Design the propeller that turns clockwise, seen from above, on a ducted camera quadcopter. It sits on a motor's flat seat, 11 mm across, and is centred only by the 5 mm shaft, which stands 14 mm above that seat; an M5 nut with a 10.8 mm flange and 6 mm height clamps it. Taking the seat as datum, the duct round it has an 87 mm bore 2.3 mm up, and its ribs end 1.9 mm below the seat's level at the wall. The motor gives 0.09 N m continuously, and the speed can touch 36,000 rpm. At least 6 N of lift is wanted at 14.8 V, in air up to 40 °C, and the blades will sometimes strike things. Craft production calls for 800 a year.

Strikes call for a tough plastic, and a twisted blade at 800 a year calls for a mould, so this is polycarbonate, injection moulded. The diameter is 85 mm, which leaves 1 mm to the duct. Six blades put a lot of area into that small disc, with a pitch of about 55 mm over the outer half.

Each blade thins from about 2.3 mm at the hub to 1.35 mm at the tip, because the root carries the pull of everything outside it. I estimate about 30 MPa there at 36,000 rpm, to be proved by an overspeed test. A 0.5 mm fillet eases the root. The edges are 0.8 mm blunt so that the melt fills the tips, which stay over 3 mm above the duct's ribs.

The hub is 11 mm across and 6 mm high, so 8 mm of shaft is left for the nut. Its bore is reamed to 5.02 mm, since nothing else centres the propeller. Friction on the hub's two end faces carries the torque; at the motor's 0.13 N m peak, 0.13 / (2 × 0.2 × 0.004) = 81 N of clamp is enough.

The part in CadQuery (millimetres):

```python
"""Propeller CW."""

from math import hypot
import cadquery as cq

PROP_D, BLADES, PROP_HUB_D, PROP_HUB_H = 85, 6, 11, 6
PROP_BORE = 5.02  # reamed: it centres the propeller on the motor's 5 mm shaft
BLADE_EDGE = 0.8  # blunt, so that the melt fills the tips
PROP_HUB_DRAFT, BLADE_ROOT_R = 0.1, 0.5
BLADE = [(4, (-1.6, 4.9), (1.7, 1.2), 3, 0.1), (8, (-3.1, 5.1), (2.6, 1.1), 2.3, 0.3), (15, (-5.4, 5.3), (3.3, 1.1), 1.7, 0.5),
         (25, (-6.6, 5.2), (4.7, 1.3), 1.4, 0.7), (35, (-5.3, 4.9), (7.2, 1.6), 1.35, 0.7), (43, (-2.7, 4.3), (9.9, 1.8), 1.35, 0.6)]


def blade_section(r, lead, trail, thick, camber):
    mid_y, mid_z = (lead[0] + trail[0]) / 2, (lead[1] + trail[1]) / 2 + camber
    steep = hypot(1, (lead[1] - trail[1]) / (lead[0] - trail[0]))
    back, face = [[(lead[0], lead[1] + s * BLADE_EDGE / 2), (mid_y, mid_z + s * thick * min(steep, 1.1) / 2), (trail[0], trail[1] + s * BLADE_EDGE / 2)] for s in (1, -1)]
    return (
        cq.Workplane("YZ", origin=(r, 0, 0))
        .moveTo(*back[0])
        .threePointArc(back[1], back[2])
        .lineTo(*face[2])
        .threePointArc(face[1], face[0])
        .close()
        .val()
    )


blade = cq.Workplane(obj=cq.Solid.makeLoft([blade_section(*station) for station in BLADE]))
blade = blade.intersect(cq.Workplane("XY").circle(PROP_D / 2).extrude(2 * PROP_HUB_H, both=True))

prop = cq.Workplane(obj=cq.Solid.makeCone(PROP_HUB_D / 2, PROP_HUB_D / 2 - PROP_HUB_DRAFT, PROP_HUB_H))
prop = prop.rotate((0, 0, 0), (0, 0, 1), 180 / BLADES)
for i in range(BLADES):
    prop = prop.union(blade.rotate((0, 0, 0), (0, 0, 1), i * 360 / BLADES))

hub = prop.faces("%CONE").val()
roots = [edge for wire in hub.innerWires() for edge in wire.Edges() if edge.Length() > 2 * BLADE_EDGE]
prop = prop.newObject(roots).fillet(BLADE_ROOT_R)
prop = prop.faces(">Z").workplane(origin=(0, 0, 0)).hole(PROP_BORE)

result = prop
```
